Each arm servo of a desk plotter needs a support that holds it upright beside the carriage. Distances out are from the carriage plate's flat face. Heights are from the plane on which the servo's ears bear, positive toward the body of the servo.
- The servo shaft is upright, 27.8 mm out.
- The servo case is 23 x 12 mm, with its centre 5.5 mm nearer the plate than the shaft. The ears span 32 mm. Hot-melt glue, run round the case and over the ears, holds the servo to its support.
- Two 2 mm dowels stand 1.3 mm out of the plate, at heights of +2 and +19 mm.
- The plate is 29 mm wide and ends at +23.8 mm.
- The arm can tilt the servo with 50 N mm, and a stalled servo twists with 150 N mm.
- Two are used in each plotter, twenty a year, one of them upside down.

The job is a right angle between an upright plate and a level servo, and stock aluminium angle already has it. A 50 x 50 x 2 mm angle is sawn 27 mm wide and its legs are trimmed to 43 and 31 mm. That leaves 1 mm of plate at each side for a bead of glue.

The opening is 23.3 x 12.5 mm, the standard size for this case, centred 22.3 mm from the plate. The ears overlap it by about 4 mm at each end. Beside the opening 14.5 mm of width remains, with a modulus of 14.5 × 2² / 6 = 9.7 mm³, so 50 N mm gives about 5 MPa.

Two blind holes, 1.4 mm deep, take the dowels. They set height and squareness before the glue hardens, and leave the inner face unbroken. The shape is symmetrical across its width, so the same piece works upside down.

The part in FreeCAD (millimetres):

```python
"""Servo shelf. x runs out from the carriage plate. z = 0 is the outer face of the level leg;
the servo's ears bear on its inner face, at z = 2, where the brief's heights start."""

import FreeCAD as App
import Part
from FreeCAD import Vector

sheet = 3  # thickness of the carriage plate
lead_in = 0.3  # chamfer at the mouths of holes
plate_gap = 7.4
angle_wall = 2
dowel_d = 2
dowels_from_heel = (4, 21)
dowel_hole_depth = 1.4
shelf_length = 43
shelf_leg = 31
shelf_width = 27
opening_length, opening_width, opening_corner = 23.3, 12.5, 1.25  # the standard opening for a 9 g servo case (SG90)
case_length = 23
shaft_from_end = 6
shaft_x = 34.5  # from the middle of the carriage, 6.7 behind the plate's flat face; so 27.8 out, as in the brief
plate_face = plate_gap / 2 + sheet
case_middle = shaft_from_end - case_length / 2
shelf_opening_x = shaft_x + case_middle - plate_face


def with_lead_in(d):
    """The sizes of a countersunk hole whose mouth is broken by the lead-in."""
    return d / 2, d / 2 + lead_in


length = shelf_length
leg = shelf_leg
width = shelf_width
opening_x = shelf_opening_x
dowels_from = [Vector(0, 0, z) for z in dowels_from_heel]

points = [(0, 0), (length, 0), (length, angle_wall), (angle_wall, angle_wall), (angle_wall, leg), (0, leg), (0, 0)]
profile = Part.makePolygon([Vector(x, -width / 2, z) for x, z in points])
bracket = Part.Face(profile).extrude(Vector(0, width, 0))

opening = Part.makeBox(
    opening_length, opening_width, angle_wall, Vector(opening_x - opening_length / 2, -opening_width / 2, 0)
)
corners = [e for e in opening.Edges if e.BoundBox.ZLength > angle_wall / 2]
bracket = bracket.cut(opening.makeFillet(opening_corner, corners))

mouth_edges = [
    e
    for e in bracket.Edges
    if abs(e.CenterOfMass.z) < 0.01
    and abs(e.CenterOfMass.x - opening_x) < opening_length / 2 + 0.01
    and abs(e.CenterOfMass.y) < opening_width / 2 + 0.01
]
bracket = bracket.makeChamfer(lead_in, mouth_edges)

radius, counter_sink_radius = with_lead_in(dowel_d)
for mouth in dowels_from:
    bracket = bracket.cut(Part.makeCylinder(radius, dowel_hole_depth, mouth, Vector(1, 0, 0)))
    bracket = bracket.cut(Part.makeCone(counter_sink_radius, radius, lead_in, mouth, Vector(1, 0, 0)))

result = bracket
Part.show(result)
```
